This is the lower half of a pool cleaner's body, for chlorinated water and sun, 50,000 a year. Measured from the floor under its centre (x along travel, z up), the shell meets it at z 46 on a 446 x 294 mm outline and round 25 x 88 mm hand openings centred at x ±193.5, with 7.4 mm screw bosses ending at (±111, ±72, 68) and (±197, ±72, 47.5); 10 mm axles lie at z 50, x -164 and 168, in 18 mm wide forks at (-164, ±89) and (168, -89), the rear one swinging 6°; a 16 mm dial stands at (139, 64), its vanes resting at z 42; and 34 x 96 x 4 mm ballast plates go at x ±157, with screw holes at y ±26. An octagonal tray, 190 x 252 mm with an 8 mm lip at z 12 and 44 mm wide pull tabs out to (115, -24) and (-115, 24), enters from below and hangs with up to 130 N on turning latches with 17 mm hubs at (119, 36) and (-119, -36), and a wheel may take 100 N.

Every neighbour arrives from above or below, so I shape the body as an open pan that draws vertically: one injection moulding in ASA, which bears the sun, with no slides. Walls are 2.5 mm and the sides have 2° of draft.

The belly lies at z 12 and rises 21 mm toward both noses, so that it rides over folds in the floor. Each fork stands in a round tower with an 18.6 mm bore, and the axle lies in a notch in the tower's rim. The axles simply drop in, and the shell will trap them.

Eight screw towers take the shell's bosses in shallow seats, and guide ribs reach 3 mm over the seam to line the shell up. The tray's lip sits in a recess with 0.5 mm of play. Beside it, each latch turns on a 7.4 mm peg that takes a tapping screw; at 130 N each carries about 65 N on its nose. The lip bears 16 mm from the peg's axis and the latch's tail props on the belly about 17 mm beyond it, so the screw is pulled with about 65 x 33 / 17 = 126 N. The dial's bearing has three seats for its vanes. Slots at both noses drain the pan when it hangs by the hand opening at its other end; standing level, it keeps water up to z 30, the rim of the tray's well.

CAD program (build123d, mm):

```python
"""Lower body."""

import functools
import math
from build123d import *

WALL = 2.5
DRAFT, LONG_DRAFT = 0.6, 0.55  # ribs, bosses and bores; deep walls
PLAY = 0.2  # a side, between mouldings that run
CLOSE = 0.15  # a side, where the gap must also keep water or sand back
PILOT = 2.8
BOSS_D = 7.4
CLEAR_D = 3.9
WELL_D = 8.4
FRICTION_RING, FRICTION_GLAND = (10, 1.5), 1.2  # O-ring, bore x cord, and the room that squeezes it
HALF_LENGTH, SEAM = 223, 46
CORNER, FLANK, WAIST, POD = (213, 101), (150, 108), (85, 111), (65, 147)
CORNER_R, WAIST_R, POD_R = 32, 14, 23
HANDLE = (181, 206, 44, 6)  # grip opening at the seam: from x, to x, half width, corner radius
CASE_SCREWS = ((111, 72, 68), (197, 72, 47.5))  # x, y and height of the joint
BOSS_SINK = 2
BELLY, NOSE_RISE, RISE_FROM, BELLY_R, BODY_DRAFT = 12, 21, 138, 6, 2
FLOOR = BELLY + WALL
DRAIN = (216, 5, 4)  # x, length, width
GUIDES = ((0, POD[1], 90), (115, 109.8, 90), (HALF_LENGTH, 0, 0))  # ribs that line the shell up: x, y, bearing
GUIDE = (6, 1.6, 3)  # depth, thickness, height over the seam
RIB_T, RIBS_Y = 1.6, 52
BALLAST_X = 157
BALLAST_Z = 27
BALLAST_HOLES = 52
FRONT_X = -164
AXLE_X = 168
WHEEL_R = 50
AXLE_Z = WHEEL_R
AXLE_D = 10
GROOVE_Y = 89
CARRIER = (18, 3.6)
TOWER_WALL, TOWER_TOP, NOTCH_PLAY = 2, 48, 1.2
STEER = 6
SWINGS = (STEER, 4, 2)  # the selector's three settings
SELECTOR_Y = 64
SELECTOR_D = 16
VANE_Z = (42, 53)
VANE_T = 3
SEAT_DEPTH = 2.5
GRIP_WELL_D = 28
GRIP_WELL_TOP = 23
TRAY_PLAN, TRAY_R, TRAY_TOP, TRAY_LIP = ((95, 68), (46, 126)), 14, 72, 8
TRAY_PLAY = 0.5
WELL_PLAY = 3
WELL_TOP = 30
PULL_Y = -24
FINGER_ROOM = (31, 52)
PEG_D = 7.4  # a latch turns on it
LATCH_AT = (119, 36)
LATCH_HUB = (17, 8)
PIVOT_Y = -GROOVE_Y
CARRIERS = ((FRONT_X, -GROOVE_Y), (FRONT_X, GROOVE_Y), (AXLE_X, PIVOT_Y))
SELECTOR_X = AXLE_X - (SELECTOR_Y - PIVOT_Y) * math.tan(math.radians(STEER)) - (AXLE_D + SELECTOR_D) / 2 / math.cos(math.radians(STEER))
SELECTOR = Pos(SELECTOR_X, SELECTOR_Y) * Rot(0, 0, SWINGS[1])  # x toward the axle
SETTING = 360 / len(SWINGS)  # turn from one to the next
LATCH_SEAT = BELLY - PLAY + LATCH_HUB[1] - WALL
LATCH_ROOF = LATCH_SEAT + WALL + FRICTION_GLAND
SIGNS = ((1, 1), (-1, 1), (-1, -1), (1, -1))
BOTH_ENDS = (Location(), Rot(0, 0, 180))


def slope(length, draft=DRAFT):
    return abs(length) * math.tan(math.radians(draft))


class Post(BasePartObject):
    """A round boss or cored hole on the z axis: d across at z0, narrowing by its draft toward z1."""

    def __init__(self, d, z0, z1, draft=DRAFT, mode=Mode.ADD):
        base = Plane((0, 0, z0), x_dir=(1, 0, 0), z_dir=(0, 0, z1 - z0))
        r, length = d / 2, abs(z1 - z0)
        super().__init__(Solid.make_cone(r, r - slope(length, draft), length, base) if draft else Solid.make_cylinder(r, length, base), mode=mode)


class Pilot(Post):
    """The cored hole for a tapping screw that enters at z0."""

    def __init__(self, z0, z1, mode=Mode.SUBTRACT):
        super().__init__(PILOT + 0.1, z0, z1, LONG_DRAFT, mode)


class Pad(BasePartObject):
    """A rib, pad or pocket: the sketch at z0, narrowing by its draft toward z1."""

    def __init__(self, sketch, z0, z1, draft=DRAFT, mode=Mode.ADD):
        faces = [Pos(0, 0, z0) * (f if f.normal_at().Z * (z1 - z0) > 0 else -f) for f in sketch.faces()]
        way = Vector(0, 0, z1 - z0)
        super().__init__(Part([Solid.extrude_taper(f, way, draft) if draft else Solid.extrude(f, way) for f in faces]), mode=mode)


def oblong(length, width, radius=0, at=(0, 0)):
    with BuildSketch() as shape:
        RectangleRounded(length, width, radius) if radius else Rectangle(length, width)
    return Pos(*at) * shape.face()


def polygon(corners):
    """An outline through corners (x, y, radius)."""
    with BuildSketch() as shape:
        with BuildLine():
            Polyline(*[c[:2] for c in corners], close=True)
        make_face()
        for x, y, radius in corners:
            fillet(shape.vertices().sort_by_distance((x, y, 0))[0], radius)
    return shape.face()


def grown(face, amount):
    return Face(face.outer_wire().offset_2d(amount)) if amount else face


def quarters(x, y):
    return [(sx * x, sy * y) for sx, sy in SIGNS]


def cradle(x0, x1, y0, y1, radius, way):
    """A notch across y for an axle that lies anywhere from x0 to x1, open upward (way 1) or downward (-1)."""
    reach = 2 * radius
    flare = slope(reach + radius, 2)
    with BuildPart() as notch:
        with BuildSketch(Plane.XZ.offset(-y0)) as end:
            with BuildLine():
                Polyline((x0 - radius, AXLE_Z - way * radius), (x1 + radius, AXLE_Z - way * radius), (x1 + radius + flare, AXLE_Z + way * reach),
                         (x0 - radius - flare, AXLE_Z + way * reach), close=True)
            make_face()
            fillet(end.vertices().group_by(Axis.Y)[0 if way > 0 else -1], radius)
        extrude(amount=y0 - y1)
    return notch.part


def axle_notches(way):
    """Where the axles leave the body. The rear one's free end swings over a long slot; the shell's matching slot stops it square."""
    radius, (y0, y1) = AXLE_D / 2 + NOTCH_PLAY, (FLANK[1] - 6, FLANK[1] + 2)
    swing = math.tan(math.radians(STEER))
    return [
        cradle(FRONT_X, FRONT_X, y0, y1, radius, way),
        cradle(FRONT_X, FRONT_X, -y1, -y0, radius, way),
        cradle(AXLE_X - (y1 - PIVOT_Y) * swing - 1, AXLE_X - 2 * CLOSE, y0, y1, AXLE_D / 2 + CLOSE, way),
        cradle(AXLE_X, AXLE_X + (y1 + PIVOT_Y) * swing, -y1, -y0, radius, way),
    ]


def grip_outline(inward=0, outward=0, sideways=0):
    x0, x1, half, radius = HANDLE
    return oblong(x1 + outward - x0 + inward, 2 * (half + sideways), radius + sideways, ((x0 - inward + x1 + outward) / 2, 0))


@functools.cache
def plan_quarter():
    with BuildLine() as rim:
        TangentArc((HALF_LENGTH, 0), CORNER, tangent=(0, 1))
        ThreePointArc(CORNER, FLANK, WAIST)
        Polyline(WAIST, POD, (0, POD[1]))
        for corner, radius in ((CORNER, CORNER_R), (WAIST, WAIST_R), (POD, POD_R)):
            fillet(rim.vertices().sort_by_distance(corner)[0], radius)
    return rim.wire()


def all_round(edges):
    return Wire([copy for e in edges for copy in (e, e.mirror(Plane.YZ), e.rotate(Axis.Z, 180), e.mirror(Plane.XZ))])


def octagon(plan, radius):
    return [(sx * x, sy * y, radius) for sx, sy in SIGNS for x, y in plan[:: sx * sy]]


def tray_outline(amount=0):
    return grown(polygon(octagon(TRAY_PLAN, TRAY_R)), amount)


def hull(inset=0):
    """The pan: drafted sides, a belly that rises to both noses, and a rounded chine."""
    radius = ((HALF_LENGTH - RISE_FROM) ** 2 + NOSE_RISE**2) / (2 * NOSE_RISE)
    with BuildPart() as pan:
        Pad(grown(Face(all_round(plan_quarter().edges())), -inset), SEAM, BELLY - 1, BODY_DRAFT)
        with BuildSketch(Plane.XZ):
            with Locations((0, BELLY + radius)):
                SlotCenterToCenter(2 * RISE_FROM, 2 * (radius - inset))
        extrude(amount=2 * POD[1], both=True, mode=Mode.INTERSECT)
        sides = [f for f in pan.faces() if abs(f.normal_at().Z) < 0.2]
        belly = [f for f in pan.faces() if f.normal_at().Z < -0.2]
        fillet([e for f in belly for e in f.edges() if any(e in side.edges() for side in sides)], BELLY_R - inset)
    return pan.part


def finger_room(wall=0):
    """Behind each of the tray's pull tabs."""
    start, end = TRAY_PLAN[0][0] - 10, TRAY_PLAN[0][0] + TRAY_LIP + FINGER_ROOM[0]
    return oblong(end - start + 2 * wall, FINGER_ROOM[1] + 2 * wall, 6 + wall, ((start + end) / 2, PULL_Y))


@functools.cache
def body_outside():
    """All that lies over the lower body's underside."""
    with BuildPart() as outside:
        add(hull())
        Pad(oblong(2 * HALF_LENGTH + 10, 2 * POD[1] + 10), SEAM, TRAY_TOP + 10, 0)
        Pad(tray_outline(TRAY_LIP + TRAY_PLAY), BELLY - 1, FLOOR, mode=Mode.SUBTRACT)
        Pad(tray_outline(WELL_PLAY), BELLY, WELL_TOP + 1, mode=Mode.SUBTRACT)
        with Locations(*BOTH_ENDS):
            Pad(grip_outline(), SEAM + 1, BELLY, -1.5, mode=Mode.SUBTRACT)
            Pad(oblong(*DRAIN[1:], 1, (DRAIN[0], 0)), BELLY + NOSE_RISE + 6, BELLY, -1, mode=Mode.SUBTRACT)
            Pad(finger_room(), BELLY - 1, WELL_TOP - WALL, 1, mode=Mode.SUBTRACT)
            with Locations(LATCH_AT):
                Post(LATCH_HUB[0] + 0.8, BELLY - 1, LATCH_ROOF, mode=Mode.SUBTRACT)
                Post(PEG_D, LATCH_SEAT, LATCH_ROOF + 1, -DRAFT)
                Post(FRICTION_RING[0], LATCH_ROOF - FRICTION_GLAND + PLAY, LATCH_ROOF + 1, 0)
                Pilot(LATCH_SEAT, LATCH_SEAT + 10)
        for x, y, z in CASE_SCREWS:
            with Locations(*quarters(x, y)):
                Post(WELL_D, z - WALL, BELLY - 1, -DRAFT, mode=Mode.SUBTRACT)
                Post(CLEAR_D, z - WALL - 1, z + 1, 0, mode=Mode.SUBTRACT)
        with Locations(SELECTOR):
            Post(GRIP_WELL_D, BELLY - 1, GRIP_WELL_TOP, 1, mode=Mode.SUBTRACT)
            for k in range(len(SWINGS)):  # one, two and three ticks
                with PolarLocations((SELECTOR_D + GRIP_WELL_D) / 4, k + 1, (SETTING - 8) * k, 16 * (k + 1)):
                    Pad(oblong(3.5, 1.2), GRIP_WELL_TOP - 1, GRIP_WELL_TOP + 0.5, 3, mode=Mode.SUBTRACT)
    return outside.part


@functools.cache
def body_inside():
    """The room in and over the lower body, less its wells, towers and ribs."""
    with BuildPart() as inside:
        add(hull(WALL))
        Pad(oblong(2 * HALF_LENGTH + 20, 2 * POD[1] + 20), SEAM, TRAY_TOP + 12, 0)
        # well for the tray
        Pad(tray_outline(TRAY_LIP + TRAY_PLAY + WALL), BELLY + 1, FLOOR + WALL, mode=Mode.SUBTRACT)
        Pad(tray_outline(WELL_PLAY + WALL), FLOOR, WELL_TOP, mode=Mode.SUBTRACT)
        with Locations(*BOTH_ENDS):
            Pad(grip_outline(WALL, WALL, WALL), SEAM, BELLY + 1, -1.5, mode=Mode.SUBTRACT)
            Pad(finger_room(WALL), BELLY + 1, WELL_TOP, 1, mode=Mode.SUBTRACT)
            with Locations(LATCH_AT):
                Post(LATCH_HUB[0] + 0.8 + 2 * WALL, BELLY + 1, LATCH_ROOF + WALL, mode=Mode.SUBTRACT)
                Post(BOSS_D, LATCH_ROOF, LATCH_SEAT + 10, mode=Mode.SUBTRACT)
            with Locations((BALLAST_X, 0)), GridLocations(0, BALLAST_HOLES, 1, 2):
                Post(BOSS_D, BALLAST_Z, BELLY + 1, -DRAFT, mode=Mode.SUBTRACT)
                Pilot(BALLAST_Z, BALLAST_Z - 10.5, Mode.ADD)
        with Locations(*quarters((TRAY_PLAN[0][0] + WELL_PLAY + HANDLE[0] + 1) / 2, RIBS_Y)):
            Pad(oblong(HANDLE[0] - TRAY_PLAN[0][0] - WELL_PLAY - 1, RIB_T), BELLY + 1, BALLAST_Z - 3, mode=Mode.SUBTRACT)
        # screw towers, each with a seat for the shell's boss
        for x, y, z in CASE_SCREWS:
            with Locations(*quarters(x, y)):
                Post(WELL_D + 2 * 2, z + BOSS_SINK, BELLY + 1, -DRAFT, mode=Mode.SUBTRACT)
                Post(BOSS_D + 2 * PLAY, z, z + BOSS_SINK + 1, -3)
        for x, y, bearing in GUIDES:
            for place in {(sx * x, sy * y, sy * bearing if bearing else 90 - sx * 90) for sx, sy in SIGNS}:
                with Locations(Pos(*place[:2]) * Rot(0, 0, place[2])):
                    add(guide_rib(), mode=Mode.SUBTRACT)
        with Locations(*CARRIERS):
            add(axle_tower(), mode=Mode.SUBTRACT)
        # the selector's bearing, with three seats for its vanes
        with Locations(SELECTOR):
            bore, rim = SELECTOR_D + 2 * PLAY, VANE_Z[0] + SEAT_DEPTH
            Post(GRIP_WELL_D + 2 * WALL, BELLY + 1, GRIP_WELL_TOP + WALL, 1, mode=Mode.SUBTRACT)
            Post(bore + 2 * TOWER_WALL, rim, GRIP_WELL_TOP, -DRAFT, mode=Mode.SUBTRACT)
            Post(bore + 0.05, rim + 1, GRIP_WELL_TOP)
            Post(bore + 1.2, rim, rim - 1, 40)  # lead-in
            with PolarLocations(bore / 2, len(SWINGS)):
                Pad(oblong(4 * TOWER_WALL, VANE_T + 2 * PLAY), VANE_Z[0], rim + 1, -3)
        add(axle_notches(1))
    return inside.part


def guide_rib():
    """Stands on the side wall at x = 0 and reaches up inside the shell."""
    depth, thickness, height = GUIDE
    with BuildPart() as rib:
        Pad(oblong(depth + WALL, thickness - 0.4, at=(-(depth + WALL) / 2 - 1.2, 0)), SEAM, BELLY + 1, -DRAFT)
        Pad(oblong(depth - 0.5, thickness - 0.4, at=(-depth / 2 - WALL - 1.1, 0)), SEAM, SEAM + height)
    return rib.part


def axle_tower():
    """A tube in which a carrier's legs stand; the axle lies in its notched rim."""
    bore = CARRIER[0] + 3 * PLAY
    with BuildPart() as tower:
        Post(bore + 2 * TOWER_WALL - 0.4, TOWER_TOP, BELLY + 1, -DRAFT)
        Post(bore, TOWER_TOP, BELLY + 1, mode=Mode.SUBTRACT)
        Post(bore + 1, TOWER_TOP, TOWER_TOP - 1, 35, mode=Mode.SUBTRACT)  # lead-in
        add(cradle(-NOTCH_PLAY, NOTCH_PLAY, -bore, bore, AXLE_D / 2 + CLOSE, 1), mode=Mode.SUBTRACT)
    return tower.part


with BuildPart() as body:
    add(body_outside())
    add(body_inside(), mode=Mode.SUBTRACT)

result = body.part
```
